Design the folding blade for a drone's anticlockwise rotors, which carry two each; 720 are needed a year. From the rotor's axis, the blade turns on an 8 mm bolt at 38 mm, in a 14 mm gap that also holds a 1 mm washer, 24 mm across, on each side of it. The hub's centre block is 25 mm wide and ends at 24.5 mm. The blade must swing past it and stop against it at about 93 degrees either side of spread. The next rotor's axis is 1,000 mm away, so the tip must stay within 480 mm. Each blade lifts 49 N at 2,260 rpm and 115 N at 3,480 rpm. It works in rain, detergent and summer heat, and must not flutter at top speed.

At top speed the blade's own pull dwarfs its lift. With about 0.12 kg centred 0.20 m from the axis, it is 0.12 x 0.20 x 364² = 3.2 kN. So I start at the eye: 26 mm wide, 12 mm thick and nearly solid, with only small blind holes to core it for moulding. The stress beside the bolt averages 18 MPa, with an estimated 70 at the bore. Its 13 mm radius clears the centre block by 0.5 mm.

I mould it in PA6-GF30, which repeats weight and twist closely at this number. The tip is 458 mm from the axis, which leaves 84 mm to the next rotor's tips. Pitch falls from 20 degrees near the root to 8 at the tip, and thickness from 10 to 2 mm.

Pockets under the neck leave diagonal ribs, which keep it stiff in twist. I estimate that flutter starts at 1.2 times top speed in moist nylon. Warm and soaked, the margin is only a few per cent and must be tested.

The model, in CadQuery:

```python
"""Left blade. The origin is on the bolt's axis, 38 mm from the rotor's, at half the root's thickness; x runs out to the tip and z is up."""

from math import radians, tan
import cadquery as cq

PIN_D = 8
PIVOT_D = PIN_D
ROOT_W = 26
ROOT_T = 12
ROOT_L = 19
BLADE = [(10, 11.5, -11.5, 0, 10, 0, 0), (22, 13, -14.5, 2, 10, 0, 0), (42, 17, -26, 12, 9, 1.5, 1.2), (68, 22, -39, 19, 7.5, 3, 2.8), (96, 26, -47, 20, 6.6, 4, 4.4),
         (126, 28, -49, 19, 6.4, 4, 6), (165, 27, -46, 17, 6.1, 4, 7.7), (215, 24, -39, 15, 5.5, 3.5, 9.5), (270, 21, -31, 13, 4.7, 3, 11), (325, 18, -24, 11, 3.8, 2, 12),
         (370, 14, -19, 10, 3, 1.5, 12.5), (400, 9, -16, 9, 2.5, 1, 12.8), (420, 2, -13, 8, 2, 0.5, 13)]
EDGE_T, BLADE_WALL, NECK_RIB = 1, 3.4, 2.4
EYE_CORES, EYE_CORE_D, EYE_CORE_R, EYE_CORE_ARC = 7, 2, 9, 240  # blind holes in both faces of the eye
NECK_EDGES = (5, 4.5, 2, 1.2)  # the edges' thickness at the first stations, so that the neck meets the root without a notch
NECK_TRUSS = [(18.5, -10), (18.5, 12), (36, -13), (52, 16), (70, -19), (90, 18)]


def aerofoil(row, side):
    """Control points of a station's upper (1) or lower (-1) skin or camber line (0), from the leading edge back."""
    span, lead, trail, pitch, thick, camber, rise = row
    edge = dict(zip(BLADE, NECK_EDGES)).get(row, EDGE_T)
    points = []
    for u, fat, bow in ((0, 0, 0), (0.02, 0.9, 0.2), (0.3, 1.65, 1.5), (0.65, 0.55, 1.1), (1, 0, 0)):
        y = lead + (trail - lead) * u
        points.append(cq.Vector(span, y, rise + y * tan(radians(pitch)) + camber * (bow - 0.7) + side * (edge + fat * (thick - edge)) / 2))
    return points


def blade_station(row):
    upper, lower = aerofoil(row, 1), aerofoil(row, -1)
    return cq.Wire.assembleEdges([
        cq.Edge.makeBezier(upper),
        cq.Edge.makeLine(upper[-1], lower[-1]),
        cq.Edge.makeBezier(lower[::-1]),
        cq.Edge.makeLine(lower[0], upper[0]),
    ])


def blade_skin():
    return cq.Workplane(obj=cq.Solid.makeLoft([blade_station(row) for row in BLADE]))


def blade_groove():
    """What is cored out of the neck from below: pockets between diagonal ribs, which keep it stiff in twist."""
    corner_r = 1.5
    groove = cq.Workplane("XY", origin=(0, 0, -14))
    for corners in zip(NECK_TRUSS, NECK_TRUSS[1:], NECK_TRUSS[2:]):
        groove = (
            groove.polyline(corners).close()
            .offset2D(-NECK_RIB / 2 - corner_r, "intersection")
            .offset2D(corner_r, "arc")  # rounds the corners
            .extrude(22, taper=1)
        )
    return groove.intersect(blade_skin().translate((0, 0, -BLADE_WALL)))


def root_pockets():
    """What is cored out of the root from above: two pockets, and only small holes in the eye, which carries the blade's pull."""
    start, end = PIVOT_D / 2 + BLADE_WALL, ROOT_L - BLADE_WALL + 1
    inner, outer = 2.4 / 2, ROOT_W / 2 - BLADE_WALL
    x, y = (start + end) / 2, (inner + outer) / 2
    plan = (
        cq.Sketch()
        .push([(x, -y), (x, y)])
        .rect(end - start, outer - inner)
        .reset()
        .vertices()
        .fillet(1)
        .reset()
    )
    return (
        cq.Workplane("XY", origin=(0, 0, BLADE_WALL / 2))
        .placeSketch(plan)
        .extrude(ROOT_T / 2, taper=-1)
        .polarArray(EYE_CORE_R, 180 - EYE_CORE_ARC / 2, EYE_CORE_ARC, EYE_CORES)
        .circle(EYE_CORE_D / 2)
        .extrude(ROOT_T / 2, taper=-1)
    )


def make_left_blade():
    """The blade of an anticlockwise rotor. Its thickness keeps it clear of flutter to 1.2 times its top speed, in moist nylon."""
    pockets = root_pockets()
    r, corner_r = ROOT_W / 2, 2
    root = (
        cq.Workplane("XY", origin=(0, 0, -1))
        .moveTo(0, -r)
        .lineTo(ROOT_L - corner_r, -r)
        .radiusArc((ROOT_L, -r + corner_r), -corner_r)
        .lineTo(ROOT_L, r - corner_r)
        .radiusArc((ROOT_L - corner_r, r), -corner_r)
        .lineTo(0, r)
        .threePointArc((-r, 0), (0, -r))
        .close()
        .extrude(2)
    )
    root = root.faces(">Z").wires().toPending().extrude(ROOT_T / 2 - 1, taper=2)
    root = root.faces("<Z").wires().toPending().extrude(-(ROOT_T / 2 - 1), taper=2)
    return (
        root.union(blade_skin())
        .cut(pockets)
        .cut(pockets.mirror("XY"))
        .cut(blade_groove())
        .cut(cq.Workplane("XY").circle(PIVOT_D / 2 + 0.1).extrude(ROOT_T, both=True))
    )


result = make_left_blade()
```
